Along the right side of a laser cutter's welded bed, a guide rail and a gear rack need one accurate seat, from y = 372 mm to a joint with a second length at 2540. Across, from the side tube's middle and positive outward, the 23 mm rail is centred at -28 with M6 screws every 60 mm from y = 822.5; the rack's back stands at +18, with M6 screws at +27 every 125 mm from 892.5. Also screwed on are a buffer stop (M8 at +0.75, y = 736 and 754), a switch key (M4 at +7, y = 862 and 896) and a bellows (M5 at -23 and +49, y = 385). The rack passes on 3200 N at peak; neighbours leave room from -78 to +64. The yearly need is 200.

Rail and rack must stay parallel or the gear mesh changes along the travel. I therefore leave a rib 3 mm high between them, from -16.5 to +18. The rail is pushed against one flank and the rack against the other.

The pad is S235 flat, 110 mm wide and thick enough to leave 20 mm under the seats, sawn to 2168 mm and welded to the bed. Welding would distort a finished seat, so seats, rib and threads are machined afterwards, on the stress-relieved bed and in one holding. All of them are open from above for that reason.

The M6 screws reach 12 mm into the 20 mm thickness, which is two diameters of steel. At about 9 kN preload and a friction of 0.15, three rack screws already hold 4000 N, and this length has fourteen.

Stop and switch key stand on the rib, in the space that rail and rack leave free.

The model, in build123d:

```python
"""Rail pad. A right one, from its seats. These and the datum rib between them are milled in one holding, on the welded and stress-relieved bed."""

from build123d import *

Z = Vector(0, 0, 1)
HALF = 1100
FRAME_FRONT = 370
FRAME_REAR = 4640
RAIL = (23, 22)
RAIL_PITCH = 60
RACK, RACK_PITCH, RACK_LINE, RACK_HOLE = (22, 24), 125, 68, 55  # 24 x 24, from its back to its pitch line; distances from the rail
RIB, RIB_HIGH = (RAIL[0] / 2, RACK_LINE - RACK[0]), 3  # the datum between rail and rack: each is pushed against one of its flanks
SENSOR_LINE = 35
STOP_LINE = sum(RIB) / 2
OVERRUN = 40
BUFFER = (30, 30)
STOP_HOLES = (22, 40)
DOG = (12, 56, 8)
DOG_HOLES = (-17, 17)
DOG_OUT = DOG[1] / 2 + 3
LUG = 22
Y_RANGE, PAD, PAD_X, RIB_Y, Y_RAIL_X = (-240, 2810), (110, 20), 998, (420, 4590), 970
PAD_Y = (FRAME_FRONT + 2, 2540, FRAME_REAR - 2)
GANTRY_Y = 1170
Y_BLOCKS = (-25, 300)
Y_SENSOR = -20
Y_RAIL_LONG, Y_RACK_LONG, Y_RACK_MID = 3600, 3500, 2580
Y_RAIL_MID = GANTRY_Y + (sum(Y_BLOCKS) + sum(Y_RANGE)) / 2
Y_BELLOWS_X = (925, HALF - 3)
Y_BELLOWS_ENDS = (396, 4614)
Y_LUG_HOLES = (-36, 36)
Y_BELLOWS_MID = sum(Y_BELLOWS_X) / 2
SEAT_Y = (-84, 380)


def spaced(length, pitch, middle=0):
    """As many places as fit the length, centred."""
    count = round(length / pitch)
    return [middle + pitch * (k - (count - 1) / 2) for k in range(count)]


def block(x0, x1, y0, y1, z0, z1, mode=Mode.ADD):
    with Locations(((x0 + x1) / 2, (y0 + y1) / 2, (z0 + z1) / 2)):
        Box(abs(x1 - x0), abs(y1 - y0), abs(z1 - z0), mode=mode)


def rods(points, way, d, length, mode=Mode.ADD):
    with Locations(*[Plane(p, z_dir=way) for p in points]):
        Cylinder(d / 2, length, align=(Align.CENTER, Align.CENTER, Align.MIN), mode=mode)


def holes(points, way, d, depth):
    rods(points, way, d, depth, Mode.SUBTRACT)


Y_STOP_FACES = [(GANTRY_Y + y + edge + e * (OVERRUN + BUFFER[1]), e) for y, edge, e in zip(Y_RANGE, SEAT_Y, (-1, 1))]
Y_LUG_Y = (Y_BELLOWS_ENDS[0] - LUG / 2, Y_BELLOWS_ENDS[1] + LUG / 2)
Y_DOG_Y = [GANTRY_Y + Y_SENSOR + y + s * DOG_OUT for y, s in zip(Y_RANGE, (-1, 1))]
start = PAD_Y[0]
end = PAD_Y[1]

wide, thick = PAD
with BuildPart() as pad:
    block(-wide / 2, wide / 2, start, end, -thick, 0)
    block(*(Y_RAIL_X + x - PAD_X for x in RIB), max(start, RIB_Y[0]), min(end, RIB_Y[1]), 0, RIB_HIGH)
    for spots, d, z in (([(Y_RAIL_X, y) for y in spaced(Y_RAIL_LONG, RAIL_PITCH, Y_RAIL_MID)], 6, 0),
                        ([(Y_RAIL_X + RACK_HOLE, y) for y in spaced(Y_RACK_LONG, RACK_PITCH, Y_RACK_MID)], 6, 0),
                        ([(Y_BELLOWS_MID + h, y) for y in Y_LUG_Y for h in Y_LUG_HOLES], 5, 0),
                        ([(Y_RAIL_X + SENSOR_LINE, y + h) for y in Y_DOG_Y for h in DOG_HOLES], 4, RIB_HIGH),
                        ([(Y_RAIL_X + STOP_LINE, y + e * h) for y, e in Y_STOP_FACES for h in STOP_HOLES], 8, RIB_HIGH)):
        holes([(x - PAD_X, y, z) for x, y in spots if start < y < end], -Z, d, z + thick)

result = pad.part
```
